Between a robot arm's last servo horn and its tool plate run four long M2.5 screws on a 14 mm circle, and two of these parts, one on the horn and one halfway along, keep them in place. The horn is 20 mm across with a central boss 7.95 mm wide and 0.8 mm high, and an M3 screw with a 5.5 mm head goes in through the middle; spacers 5 mm across bear on the part round each long screw, and two threaded sleeves of 10 mm diameter pass it with their centres 25 mm from the axis. The tool carries 100 g and is pressed on the work with up to 8 N at each sleeve; 2,000 are needed a year.

A flat disc does this, laser cut from 2 mm 5052 with no bend, and one shape serves both places. The 8.2 mm centre hole slips over the horn's boss and also lets the central screw's head through, so the tool can be built first and then fixed to the servo.

Four 2.7 mm holes hold the M2.5 screws closely at their pitch, and the spacers bear on flat sheet all round them. The disc is 32 mm across, which leaves 4 mm to each sleeve.

The load is small: 8 N on one sleeve alone gives 8 x 25 = 200 N mm, or about 14 N in a pair of screws 14 mm apart. Two 3 mm holes and two round notches in the rim are cut in the same pass.

CAD program (CadQuery, mm):

```python
"""Tool disc."""

from math import cos, radians, sin
import cadquery as cq

T = 2.0  # sheet thickness
M2_5_CLEAR = 2.7
PILOT = 8.0  # the horn's boss, nominal
HORN_R = 7.0  # four holes on a circle of 14
TOOL_DISC_D = 32.0


def horn_holes(turn=0.0):
    return [(HORN_R * cos(radians(turn + a)), HORN_R * sin(radians(turn + a))) for a in range(0, 360, 90)]


disc = (
    cq.Workplane("XY")
    .circle(TOOL_DISC_D / 2)
    .circle(PILOT / 2 + 0.1)
    .extrude(T)
    .faces(">Z")
    .workplane(origin=(0, 0, 0))
    .pushPoints(horn_holes())
    .hole(M2_5_CLEAR)
    .pushPoints([(12.3, 0), (-12.3, 0)])
    .hole(2 * 1.5)
    .pushPoints([(0, TOOL_DISC_D / 2), (0, -TOOL_DISC_D / 2)])
    .hole(2 * 2)
)

result = disc
```
